The lid closes a slide-in battery case and is glued on for good; we need 200,000 a year. Datum: the joint plane, centreline, y from the front end.

The tray below is 23 x 54.1 with 1.1 mm walls. It has cross walls up to the joint at y 4.05 to 5.15 and 42.65 to 43.75, and two 1.4 mm pegs at (±8, 48.9) that rise to z 1.6. Just inside the front end wall two lips rise to z 1.2 and locate the lid's front. The pegs pass through a charger board whose top is at z -1.3 and which nothing else holds down. It gives off 0.4 W.

Between the cross walls lies a pouch cell, its top at z 3.2, that may swell by 0.7. Two 0.55 mm wires run from it to the charger at x ±6. In front a power socket, 5.1 wide, reaches z 2.5, and its two 1 mm wires pass round the ends of the front cross wall to the cell; behind, a USB socket, 7.5 wide, reaches z 1.3. Both look out through the end walls.

The case slides in under a fixed deck at z 5. Once home, it lies under the deck only as far as y 29; behind that, three ribs 0.9 mm wide, at x 0 and ±5.5, hold it down at the same height, with open space between them.

Height is the tight dimension. The cell needs room up to z 3.9 and the deck is at z 5, so the roof is 1 mm thick with its top at z 4.9, leaving 0.1 mm to slide. Chamfers round the top help it enter. ABS, moulded open at the joint, suits the thin shell and bonds well to a tray of the same plastic.

Two cross walls meet those of the tray, so the cell stays shut off from the charger; the front one ends at x ±6.7, clear of the power socket's wires, and the rear one has a notch 1.2 mm wide for each wire to the charger. A rib ends 0.05 mm above the power socket and keeps it down.

Two posts of 3.3 mm reach below the joint to the charger board's top and hold it down. Their 1.5 mm bores slip over the pegs, which also locates the lid's rear end. Four slots of 6 mm in the roof, behind the deck and between the ribs, let the charger's heat out. The end walls are cut out for the two sockets, and a 1 mm ear on each side helps to draw the case.

The model, in CadQuery:

```python
"""Battery lid, drawn where it sits in the product: the joint plane lies at z 13.5, and the front end at y -14.5."""

from math import radians, tan
import cadquery as cq

DRAFT = 1.0
PIN_SLOPE = tan(radians(0.6))
WALL = 1.1
PLAY = 0.2
SIDES = (1, -1)
PEG_D = 1.4
VENT_W, VENT_PITCH = 1, 2.2
BOARD_T = 0.8
CASE_W, CASE_FLOOR = 23, 1  # floor and roof are thinner than the walls
CASE_Y = (-14.5, 39.6)
CASE_Z = (8.7, 13.5, 18.4)  # bottom, joint, top
CASE_CHAMFER = 0.5
CASE_PEG = (8, 34.4)
CASE_VENTS = (33, 6, (-2, -1, 1, 2))  # y, length and places: over the charger
GRIP_T = 1.1
GRIP_EAR = 1
CELL_L = 35
CELL_SEAL_L = 3
CELL_BOARD_L = 5
CELL_Y, CELL_END_PLAY = -9.1, 0.25
CHARGER_Z = 11.4
CHARGER_LEAD_AT = (6, 31)
USB_W = 7.5
USB_H = 2.6
CELL_SOCKET = (5.1, 4, 2.5)
CELL_FLANGE_W = 6.7
CONTACT_Z = CASE_Z[1] + CELL_SOCKET[2] / 2  # above the middle, so that a pack put in upside down can't mate


def block(x, y, z):
    """The box between three pairs of limits."""
    return cq.Workplane(origin=(x[0], y[0], z[0])).box(x[1] - x[0], y[1] - y[0], z[1] - z[0], centered=False)


def rib(x, y, z_from, z_to, angle=DRAFT):
    """A drafted rib between two pairs of limits, of true size at its free end z_to."""
    growth = 2 * abs(z_to - z_from) * tan(radians(angle))
    return (
        cq.Workplane(origin=(sum(x) / 2, sum(y) / 2, z_from))
        .rect(abs(x[1] - x[0]) + growth, abs(y[1] - y[0]) + growth)
        .extrude(z_to - z_from, taper=angle)
    )


def pin(x, y, d, z_from, z_to):
    """A drafted boss, peg or core pin, of diameter d at its free end z_to."""
    r = d / 2
    return turned([(0, z_from), (r + abs(z_to - z_from) * PIN_SLOPE, z_from), (r, z_to), (0, z_to)]).translate((x, y, 0))


def bore(x, y, d, z_mouth, z_end, lead_in):
    """A plain hole with a lead-in at its mouth."""
    r = d / 2
    profile = [(0, z_mouth), (r + lead_in, z_mouth), (r, z_mouth + lead_in), (r, z_end), (0, z_end)]
    return turned(profile).translate((x, y, 0))


def turned(profile):
    return cq.Workplane("XZ").polyline(profile).close().revolve(360, (0, 0, 0), (0, 1, 0))


def case_form(z_to, wall=0.0):
    """Half of the battery case, from the joint to z_to, or the room in it."""
    outline = (
        cq.Sketch()
        .rect(CASE_W - 2 * wall, CASE_Y[1] - CASE_Y[0] - 2 * wall)
        .vertices()
        .fillet(1.3 - wall)
    )
    return (
        cq.Workplane(origin=(0, sum(CASE_Y) / 2, CASE_Z[1]))
        .placeSketch(outline)
        .extrude(z_to - CASE_FLOOR * wall / WALL - CASE_Z[1], taper=DRAFT)
    )


BULKHEAD_Y = CELL_Y - CELL_END_PLAY - WALL
PARTITION_Y = CELL_Y + CELL_L - CELL_SEAL_L + CELL_BOARD_L + CELL_END_PLAY

(_, joint, top), (x, y), low = CASE_Z, CASE_PEG, CHARGER_Z + BOARD_T
ceiling = top - CASE_FLOOR / 2
half = CASE_W / 2 - WALL / 2

# the shell with its grip ears
lid = case_form(top).faces(">Z").edges().chamfer(CASE_CHAMFER)
for side in SIDES:
    lid = lid.union(
        rib(
            (side * (CASE_W / 2 - 1.2), side * (CASE_W / 2 + GRIP_EAR)),
            (CASE_Y[1] - 0.4 - GRIP_T, CASE_Y[1] - 0.4),
            joint,
            top - (CASE_CHAMFER + 0.1),
        )
    )
lid = lid.cut(case_form(top, WALL))

# openings for the power socket in front and the micro-USB socket behind
w, _, h = CELL_SOCKET
lid = lid.cut(block((-w / 2 - 0.05, w / 2 + 0.05), (CASE_Y[0] - 1, CASE_Y[0] + 2), (joint, CONTACT_Z + h / 2 + 0.05)))
lid = lid.cut(block((-USB_W / 2 - PLAY, USB_W / 2 + PLAY), (CASE_Y[1] - 2, CASE_Y[1] + 1), (low - PLAY, low + USB_H + PLAY)))

# a bulkhead that takes the socket's push, and a partition between cell and charger
lid = lid.union(rib((-CELL_FLANGE_W, CELL_FLANGE_W), (BULKHEAD_Y, BULKHEAD_Y + WALL), ceiling, joint, DRAFT / 2))
lid = lid.union(rib((-half, half), (PARTITION_Y, PARTITION_Y + WALL), ceiling - 0.3, joint, DRAFT / 2))

# a row of slots, side by side
vent_y, vent_l, places = CASE_VENTS
lid = lid.cut(
    cq.Workplane(origin=(0, 0, top))
    .pushPoints([(k * VENT_PITCH, vent_y) for k in places])
    .slot2D(vent_l, VENT_W, 90)
    .extrude(-CASE_FLOOR)
)

# the power socket lies against this rib
lid = lid.union(
    rib(
        (-WALL / 2, WALL / 2),
        (CASE_Y[0] + WALL / 2, BULKHEAD_Y + WALL / 2),
        ceiling,
        joint + CELL_SOCKET[2] + 0.05,
        DRAFT / 2,
    )
)

for side in SIDES:
    lid = lid.union(pin(side * x, y, 3.3, ceiling, low))
    lid = lid.cut(bore(side * x, y, PEG_D + 0.1, low, top - CASE_FLOOR, 0.2))
    lead_x = side * CHARGER_LEAD_AT[0]  # the charging leads pass the partition here
    lid = lid.cut(rib((lead_x - 0.6, lead_x + 0.6), (PARTITION_Y - 1, PARTITION_Y + 2), joint, top - 1.4))

result = lid
```
